- A dark trim strip in the left side of a delivery robot's base; a blue light must shine through its rear part.
- Datum: y rearward from mid-length, z up from the floor.
- It fills a pocket 1.6 mm deep in the white side band, which bulges gently along its length. Pocket corners: (−126, 163), (26, 163), (42, 150), (200, 150), (200, 182), (−114, 182).
- The band is in two halves, and their seam crosses the pocket at y = 20.
- The LED strip, 120 × 8 mm, sticks to the back of the part at y = 119, z = 166; the band has a window there.
- At (0, 172.5) a 14 mm hole in the band gives access to a steel bracket with an M4 thread, 9.7 mm behind the band's face.
- Knocks from chairs, wet cloths.
- 1,000 a year.

Tinted polycarbonate looks dark when the light is off, lets it through when on, and stands chair knocks. Moulding gives the curved face and the screw's seat in one piece.

The strip is a shell 1.8 mm thick that follows the band's bulge. With 0.1 mm behind it for the bond, it stands 0.3 mm proud of the band. It is 0.6 mm smaller than the pocket all round, which also leaves room for the gate's vestige.

One M4 screw holds it. The bracket lies deep, so the shell dips there into a well that passes through the 14 mm hole and bears on the steel. The 9 mm recess sinks the screw's head. Tape holds the rest, and the strip covers the band's seam.

Two shallow grooves, 1.4 mm wide and 0.6 deep, cross the face at y = −70 and 26.

The part in CadQuery (millimetres):

```python
"""Left strip."""

import math
import cadquery as cq

GLUE = 0.1
BASE_PLAN = (245, 283, 150, 186, 78)
BAND_Z = 84
TOP_Z = 205
BAND_ROWS = [(BAND_Z, 7.9), (TOP_Z + 6, 5.6)]
STRIP = [(-126, 163, 3), (26, 163, 4), (42, 150, 6), (200, 150, 8), (200, 182, 4), (-114, 182, 6)]
STRIP_INNER_CORNER = 1
STRIP_SCREW_Z = 172.5
STRIP_POCKET = 1.6
STRIP_T = 1.8
STRIP_PLAY = 0.6  # round a strip in its pocket, with room for the vestige of its gate
STRIP_SEAM_YS, STRIP_SEAM = (-70, 26), (1.4, 0.6)
CLEAR = {3: 3.4, 4: 4.5, 5: 5.5, 6: 6.6}
SIDE_BRACKET_X = 229


def slope(degrees):
    return math.tan(math.radians(degrees))


def bulge(half, sag):
    """How far a side's centre of curvature lies from the corner's."""
    return (half**2 + sag**2) / (2 * sag)


def centres(plan):
    """The centres of a plan's +x side and of its +y end."""
    w, l, cx, cy, r = plan
    return cq.Vector(w - r - bulge(cy, w - cx - r), 0), cq.Vector(0, l - r - bulge(cx, l - cy - r))


def outline(plan, z, inset=0):
    """A plan as a wire at height z: four flat arcs and four corners, all tangent."""
    w, l, cx, cy, r = plan
    corner = cq.Vector(cx, cy)
    ways = [(corner - centre).normalized() for centre in centres(plan)]
    a, m, b = (corner + way.normalized() * (r - inset) for way in (ways[0], ways[0] + ways[1], ways[1]))

    def at(p, sx, sy):
        return (p.x * sx, p.y * sy)

    return (
        cq.Workplane("XY", origin=(0, 0, z))
        .moveTo(*at(a, 1, -1))
        .threePointArc((w - inset, 0), at(a, 1, 1))
        .threePointArc(at(m, 1, 1), at(b, 1, 1))
        .threePointArc((0, l - inset), at(b, -1, 1))
        .threePointArc(at(m, -1, 1), at(a, -1, 1))
        .threePointArc((inset - w, 0), at(a, -1, -1))
        .threePointArc(at(m, -1, -1), at(b, -1, -1))
        .threePointArc((0, inset - l), at(b, 1, -1))
        .threePointArc(at(m, 1, -1), at(a, 1, -1))
        .close()
        .val()
    )


def stack(plan, rows, t=0):
    """A plan lofted between two rows, t under the skin; its open ends run past by t."""
    (z0, inset0), (z1, inset1) = rows
    k = (inset1 - inset0) / (z1 - z0)
    c = inset0 - k * z0 + t * math.hypot(1, k)
    wires = [outline(plan, z, k * z + c) for z in (z0 - t, z1 + t)]
    return cq.Workplane(obj=cq.Solid.makeLoft(wires, True))


def well(d, floor, way, length, t=0):
    """The hollow over a sunk screw head, from its floor outward; with t, the plastic round it."""
    tip = cq.Vector(*floor) - cq.Vector(*way) * t
    r, height = d / 2 + t, length + t + 5
    return cq.Workplane(obj=cq.Solid.makeCone(r, r + height * slope(1), height, tip, cq.Vector(*way)))


def strip_body(t=0):
    """The room behind a side strip's face, less the well of its screw."""
    hollow = well(9, (SIDE_BRACKET_X + STRIP_T, 0, STRIP_SCREW_Z), (1, 0, 0), 10, t)
    return stack(BASE_PLAN, BAND_ROWS, STRIP_POCKET - GLUE - STRIP_T + t).cut(hollow)


def strip_prism():
    """The strip's outline, less its play, drawn out through the band's side."""
    prism = (
        cq.Workplane("YZ", origin=(190, 0, 0))
        .polyline([(y, z) for y, z, r in STRIP])
        .close()
        .offset2D(-STRIP_PLAY, "intersection")
        .extrude(70)
    )
    for k, (y, z, r) in enumerate(STRIP):
        # the play widens the inner corner and tightens the others
        radius = r + STRIP_PLAY if k == STRIP_INNER_CORNER else r - STRIP_PLAY
        prism = prism.edges(cq.selectors.NearestToPointSelector((225, y, z))).fillet(radius)
    return prism


def make_left_strip():
    """A tinted strip in the band's side; the side light shines through its deep end."""
    screw_hole = (
        cq.Workplane("YZ", origin=(220, 0, STRIP_SCREW_Z))
        .circle(CLEAR[4] / 2)
        .extrude(20)
    )
    part = strip_body().cut(strip_body(STRIP_T)).intersect(strip_prism()).cut(screw_hole)
    under_seam = strip_body(STRIP_SEAM[1])
    for y in STRIP_SEAM_YS:
        seam = (
            cq.Workplane("XY")
            .box(60, STRIP_SEAM[0], TOP_Z - BAND_Z, centered=(False, True, False))
            .translate((200, y, BAND_Z))
            .cut(under_seam)
        )
        part = part.cut(seam)
    return part


result = make_left_strip()
```
